We need the plain front half of a dehumidifier cabinet that stands with this side against a wall. It also has to close the open side of the fan's scroll. Measure from the floor, mid-width and mid-depth, x forward, in mm.

The rear half ends at x 5, 276 wide, z 10 to 485. Its lip is 1.1 thick, stands 2.5 past the joint at y ±135.5 to ±136.6, and runs from z 70 to 444. Its 4.2 × 50 screws seat at x 2, at y ±127.3, z 456 and y ±128.2, z 58. The scroll's edge is bowed to 1,337 radius and reaches x 89.3; its top is at z 464. The air outlet slides into the top from the joint, x 5 to 71.5, y ±102, with 2.9 screws at x 66, y ±111, z 473. The base lies on this shell's floor, with 3.5 screws from below at x 76, y ±40. It stands on feet of its own: the front two come down through this floor at x 57, y ±89, in sockets 21.4 across. A 7 mm cord leaves at the joint, y negative, z 33. Mains parts are inside. Yearly need: 100,000.

With no openings in its face, this half can be a straight draw along the depth: one injection moulding in flame-retardant ABS, 2.5 mm thick, with 1 degree of draft and no slides.

The face follows the scroll's bow at 0.7 mm from its edge, so the shell serves as the scroll's cover. A 2.2 mm rib at z 466 reaches back from the face to the outlet and roofs the scroll there.

The four screw bosses run the full depth. Their first 34 mm are bored 5.6 mm, so the 50 mm screw passes freely and bites only in its last 13 mm. A groove inside the rim takes the rear half's lip with 0.15 mm to spare and leaves 1.25 mm of wall outside it. The floor is open in the middle, which lets the feet through, but its border stays under the base and carries it when the machine is lifted. Half of a 12 mm hole at the joint lets the cord out.

The model, in FreeCAD:

```python
"""Front shell."""

import FreeCAD as App
import Part
from FreeCAD import Vector
from math import cos, radians, sin, sqrt, tan

WALL = 2.5
DRAFT = 1
LEAST = 0.6
SLOPE = tan(radians(DRAFT))
PILOT = {2.9: 2.3, 4.2: 3.35}
BOSS = {2.9: 6.2, 4.2: 8.5}
WIDTH, DEPTH, BOTTOM, TOP, SEAM = 276, 185, 10, 485, 5
CORNER, BOW, BLEND = 40, 1340, 3
TOP_KNEE, TOP_BEVEL, LOW_KNEE, LOW_BEVEL = 465, 26.5, 27, 21
WELL_Y, WELL_Z = (127.3, 129.5), (456, 58)
SHELL_SCREWS = [(s * y, z) for y, z in zip((WELL_Y[0], WELL_Y[1] - 1.3), WELL_Z) for s in (-1, 1)]  # the lower pair sits 1.3 inboard of the rear half's screw wells, clear of the flanks
CORD_Z = 33
CORD_HOLE = 12
LIP_Z = (70, 444)
UNDER_X, UNDER_Y = 68, 116  # the opening that the base closes
OUTLET_X, OUTLET_Y, OUTLET_Z = (15, 71.5), 102, 465
OUTLET_SCREWS = [(66, s * 111, 473) for s in (-1, 1)]
RIM_Z = 26.1
BASE_SCREWS = [(76, t * 40) for t in (-1, 1)]


def block(x, y, z, draft=DRAFT):
    """A drafted block between three pairs of limits; the x pair runs from root to tip."""
    root, tip = x
    length = abs(tip - root)
    a, b = abs(y[1] - y[0]) / 2, abs(z[1] - z[0]) / 2
    lean = length * tan(radians(draft))
    wedge = Part.makeWedge(-a, 0, -b, lean - b, lean - a, a, length, b, b - lean, a - lean)
    turn = App.Rotation(Vector(0, 0, 1), -90 if tip > root else 90)
    wedge.Placement = App.Placement(Vector(root, sum(y) / 2, sum(z) / 2), turn)
    return wedge


def peg(at, length, d, draft=LEAST):
    """A round peg or hole along x, d across at its start and narrowing by the draft."""
    end = d / 2 - length * tan(radians(draft))
    return Part.makeCone(d / 2, end, length, Vector(*at), Vector(1, 0, 0))


def boss(mouth, length, screw):
    """A screw boss from its mouth back to the wall that carries it."""
    return peg(mouth, length, BOSS[screw], -LEAST)


def pilot(mouth, length, screw):
    return peg(mouth, length, PILOT[screw])


def span(middle, size):
    return middle - size / 2, middle + size / 2


def both(half):
    return -half, half


def plan(inset=0):
    """The body's outline in front of the seam: drafted flanks, a bowed face, round corners."""
    start = Vector(SEAM, WIDTH / 2 - inset, 0)
    middle = Vector(DEPTH / 2 - BOW, 0, 0)
    bow, radius = BOW - inset, CORNER - inset
    along = Vector(cos(radians(DRAFT)), -sin(radians(DRAFT)), 0)
    out = Vector(sin(radians(DRAFT)), cos(radians(DRAFT)), 0)

    # centre of the round corner, tangent to the flank and the bow
    reach = (start - middle).dot(out) - radius
    corner = middle + out * reach + along * sqrt((bow - radius) ** 2 - reach ** 2)
    ray = (corner - middle).normalize()
    p = [start, corner + out * radius, corner + (out + ray).normalize() * radius, middle + ray * bow]
    q = [Vector(v.x, -v.y, 0) for v in p]
    curves = [
        Part.LineSegment(p[0], p[1]),
        Part.Arc(p[1], p[2], p[3]),
        Part.Arc(p[3], Vector(DEPTH / 2 - inset, 0, 0), q[3]),
        Part.Arc(q[3], q[2], q[1]),
        Part.LineSegment(q[1], q[0]),
        Part.LineSegment(q[0], p[0]),
    ]
    return Part.Face(Part.Wire([c.toShape() for c in curves]))


def bevelled(slab, end, run, bevel):
    """A slab with its end at height end bevelled, except at the seam; the run is measured along the flanks."""
    edges = [e for e in slab.Edges if abs(e.CenterOfMass.z - end) < 0.01 and e.CenterOfMass.x > SEAM + 1]
    # makeChamfer lays its first length on the first face that holds the edge
    first = next(f for f in slab.Faces if any(e.isSame(edges[0]) for e in f.Edges))
    across = run * tan(radians(bevel))
    if abs(first.CenterOfMass.z - end) < 0.01:
        return slab.makeChamfer(across, run, edges)
    return slab.makeChamfer(run, across, edges)


def half(inset=0):
    """The solid body in front of the seam, bevelled at top and bottom; inset moves its flanks and ends in."""
    low, high = LOW_KNEE + inset * tan(radians(LOW_BEVEL / 2)), TOP_KNEE - inset * tan(radians(TOP_BEVEL / 2))
    outline = plan(inset)
    outline.translate(Vector(0, 0, BOTTOM - 1))
    body = outline.extrude(Vector(0, 0, TOP - BOTTOM + 2))
    body = bevelled(body, BOTTOM - 1, low - BOTTOM + 1, LOW_BEVEL)
    body = bevelled(body, TOP + 1, TOP + 1 - high, TOP_BEVEL)

    # drafted top and bottom faces
    floor, deck = BOTTOM + inset, TOP - inset / cos(radians(DRAFT))
    corners = [
        Vector(SEAM - 10, -WIDTH, floor - 10 * SLOPE),
        Vector(SEAM + 100, -WIDTH, floor + 100 * SLOPE),
        Vector(SEAM + 100, -WIDTH, deck - 100 * SLOPE),
        Vector(SEAM - 10, -WIDTH, deck + 10 * SLOPE),
    ]
    ends = Part.Face(Part.makePolygon(corners + corners[:1])).extrude(Vector(0, 2 * WIDTH, 0))
    body = body.common(ends)
    if not inset:
        edges = [e for e in body.Edges if e.BoundBox.ZLength < 3 and e.CenterOfMass.x > SEAM + 1]
        body = body.makeFillet(BLEND, edges)
    return body


def seam_openings():
    """What is cut from the shell's rim: the opening under the base, its screw slots, the cord hole and the outlet's notch."""
    cord = Part.makeCylinder(CORD_HOLE / 2, 50, Vector(SEAM, -WIDTH / 2 + 8, CORD_Z), Vector(0, -1, 0))
    cuts = [block((SEAM, UNDER_X), both(UNDER_Y), (BOTTOM - 3, RIM_Z)), cord]
    cuts += [block((UNDER_X - 1, x + 2), span(y, 4.2), (BOTTOM - 1, RIM_Z - 5)) for x, y in BASE_SCREWS]
    return cuts + [block((SEAM, OUTLET_X[1]), both(OUTLET_Y), (TOP - 8, TOP + 40), LEAST)]


room = half(WALL)
for y, z in SHELL_SCREWS:
    room = room.cut(boss((SEAM, y, z), 85, 4.2))
    room = room.cut(block((90, SEAM), (y, y * 1.2), span(z, 3.6), LEAST))
for at in OUTLET_SCREWS:
    room = room.cut(boss(at, 25, 2.9))
room = room.cut(block((95, OUTLET_X[1] - 2), both(OUTLET_Y + 3), span(OUTLET_Z + 1, 2.2), LEAST))  # roof over the scroll

shell = half().cut(room)
for opening in seam_openings():
    shell = shell.cut(opening)
for y, z in SHELL_SCREWS:
    shell = shell.cut(peg((SEAM, y, z), 34, 5.6)).cut(pilot((SEAM + 34, y, z), 31, 4.2))
for at in OUTLET_SCREWS:
    shell = shell.cut(pilot(at, 11, 2.9))
for s in (-1, 1):
    lip = (s * (WIDTH / 2 - WALL - 1), s * (WIDTH / 2 - 1.25))
    shell = shell.cut(block((SEAM, SEAM + 2.8), lip, (LIP_Z[0] - 0.5, LIP_Z[1] + 0.5), 0))

result = shell.removeSplitter()
Part.show(result)
```
